- Four of these form a square ring, 1,000 mm over its outer faces. Two such rings, 1,000 mm apart over their outer faces, are the top and bottom of a stool frame.
- Legs 25 mm square meet the ring at its corners, with centre lines 975 mm apart.
- Another stool's frame slides between the two rings. It needs 950 mm clear, its guides and play included.
- Seat planks lie across the upper ring. People on a plank's end can put 1,450 N on the middle of one rail, at right angles to the ring.
- No lasting bend is allowed, even if the corners give no stiffness.
- Indoor public use; the outside is seen and touched.
- 800 a year.

Two rings within 1,000 mm, with 950 mm clear between them, leave 25 mm for each rail. I use 25 mm square tube with a 1.6 mm wall, which also matches the legs.

Taken as simply supported, the rail sees 1,450 x 975 / 4 / 1,060 mm³ = 333 MPa. That rules out S235 and is within the 355 MPa yield of S355.

Both ends are mitred at 45°, in one plane, with 1,000 mm over the long points. The ring then shows no open tube end, and its four sides are the same piece. A mitre saw with a length stop makes it without special tooling.

Welding closes the tube, and air must escape then and in the coating oven. A 4 mm vent in the middle of the inward wall does this. It is off the outer faces and at mid-height, where the seat load causes almost no bending stress.

CAD program (CadQuery, mm):

```python
"""Base rail."""

import math

import cadquery as cq

WALL = 1.6
CORNER_R = 2  # furniture tube is sized with corners of up to 1.5 walls (EN 10305-5), not sharp
TUBE = 25
MITRE = 45
VENT_D = 4  # lets the air out of each closed tube in welding and in the oven
BASE_RAIL = 1000


def hollow(width, height, length):
    """A length of hollow section along x, about its middle."""
    outer = cq.Workplane("XY").box(length, width, height).edges("|X").fillet(CORNER_R)
    bore = (
        cq.Workplane("XY")
        .box(length, width - 2 * WALL, height - 2 * WALL)
        .edges("|X")
        .fillet(CORNER_R - WALL)
    )
    return outer.cut(bore)


def vented(length):
    """Square tube with a vent in the middle of its -y wall, which faces into the frame."""
    vent = cq.Workplane("XZ", origin=(0, -TUBE / 2, 0)).circle(VENT_D / 2).extrude(-TUBE / 2)
    return hollow(TUBE, TUBE, length).cut(vent)


length = BASE_RAIL
inset = TUBE / math.tan(math.radians(MITRE))

mitred = (
    cq.Workplane("XY")
    .polyline(
        [
            (-length / 2, TUBE / 2),
            (-length / 2 + inset, -TUBE / 2),
            (length / 2 - inset, -TUBE / 2),
            (length / 2, TUBE / 2),
        ]
    )
    .close()
    .extrude(TUBE, both=True)
)

result = vented(length).intersect(mitred)
```
